The nose of a robotic lawn mower rests on one free-turning castor, and this note is about its wheel.

All sizes are from the wheel's centre. The ground lies 32 below. The fork's legs are 26 apart inside, and its crown passes 36 above the centre. A stainless sleeve, 10 outside and 26 long, is clamped between the legs and doesn't turn; the wheel runs on it.

The nose puts 25 N on the wheel, and 75 N over a kerb or root. It turns at about 105 rpm whenever the mower drives, in wet grass, sand and clippings, and nobody will grease it. It also swivels on the spot at every turn, and should not dig into the turf. Yearly need: 10,000.

Loads are small: even if only the middle 5 mm of a bore 10 across carries the 75 N, that is 1.5 MPa. A plain polypropylene wheel can therefore run straight on the sleeve, without bearing or grease.

It is moulded, parted in its middle plane. The bore is 10.24 there and opens to 10.5 at both ends, so each half of the core draws out and grit has room. The hub is 25.2 long, which leaves 0.4 to each leg and keeps the rim from rubbing.

The tread is 22 wide to spread the load on soft ground. It is 64 across in the middle and 63 toward the sides, with its edges rounded 2.5, so it swivels without cutting the turf. A 3.2 mm web joins rim and hub, with five ribs of 2.2 on each side in place of a solid body that would sink and cool slowly.

The part in FreeCAD (millimetres):

```python
"""Castor wheel. Built about z, its middle plane on z = 0."""

import math

import FreeCAD as App
import Part
from FreeCAD import Vector

SIDES = (1, -1)  # left, right
WALL = 3.2  # chassis, shell, wheels
LEAST_DRAFT = 0.6
CASTOR_D = 64
CASTOR_W = 22
CASTOR_EDGE_R = 5
CASTOR_RIBS = 5
CASTOR_HUB_D = 15
SLEEVE_D = 10
FORK_W = 26


def plate(x0, x1, width, z):
    """A rectangular wire at height z, centred on the x axis."""
    y = width / 2
    return Part.makePolygon([Vector(x0, -y, z), Vector(x1, -y, z), Vector(x1, y, z), Vector(x0, y, z), Vector(x0, -y, z)])


def rib(start, end, z0, z1, thick):
    """A rib along x from start to end, rooted at z0 and narrowing by the draft."""
    inset = abs(z1 - z0) * math.tan(math.radians(LEAST_DRAFT))
    root = plate(start, end, thick, z0)
    tip = plate(start + inset, end - inset, thick - 2 * inset, z1)
    return Part.makeLoft([root, tip] if z1 > z0 else [tip, root], True, True)


r, half, hub = CASTOR_D / 2, CASTOR_W / 2, FORK_W / 2 - 0.4
points = [
    (r - 0.5, -half), (r, 0), (r - 0.5, half), (r - 4, half), (r - 4.2, WALL / 2),
    (CASTOR_HUB_D / 2 + 0.3, WALL / 2), (CASTOR_HUB_D / 2, hub), (SLEEVE_D / 2 + 0.25, hub),
    (SLEEVE_D / 2 + 0.12, 0), (SLEEVE_D / 2 + 0.25, -hub), (CASTOR_HUB_D / 2, -hub),
    (CASTOR_HUB_D / 2 + 0.3, -WALL / 2), (r - 4.2, -WALL / 2), (r - 4, -half),
]
section = Part.Face(Part.makePolygon([Vector(x, 0, z) for x, z in points + points[:1]]))
wheel = section.revolve(Vector(0, 0, 0), Vector(0, 0, 1), 360)

# round the outer edges of the tread
edges = [e for e in wheel.Edges if isinstance(e.Curve, Part.Circle) and e.Curve.Radius > r - 1 and abs(e.Curve.Center.z) > 1]
wheel = wheel.makeFillet(CASTOR_EDGE_R / 2, edges)

ribs = []
for s in SIDES:
    one = rib(CASTOR_HUB_D / 2 - 1, r - 3, 0, s * (half - 1), 2.2)
    for i in range(CASTOR_RIBS):
        ribs.append(one.rotated(Vector(0, 0, 0), Vector(0, 0, 1), i * 360 / CASTOR_RIBS))

result = wheel.multiFuse(ribs).removeSplitter()
Part.show(result)
```
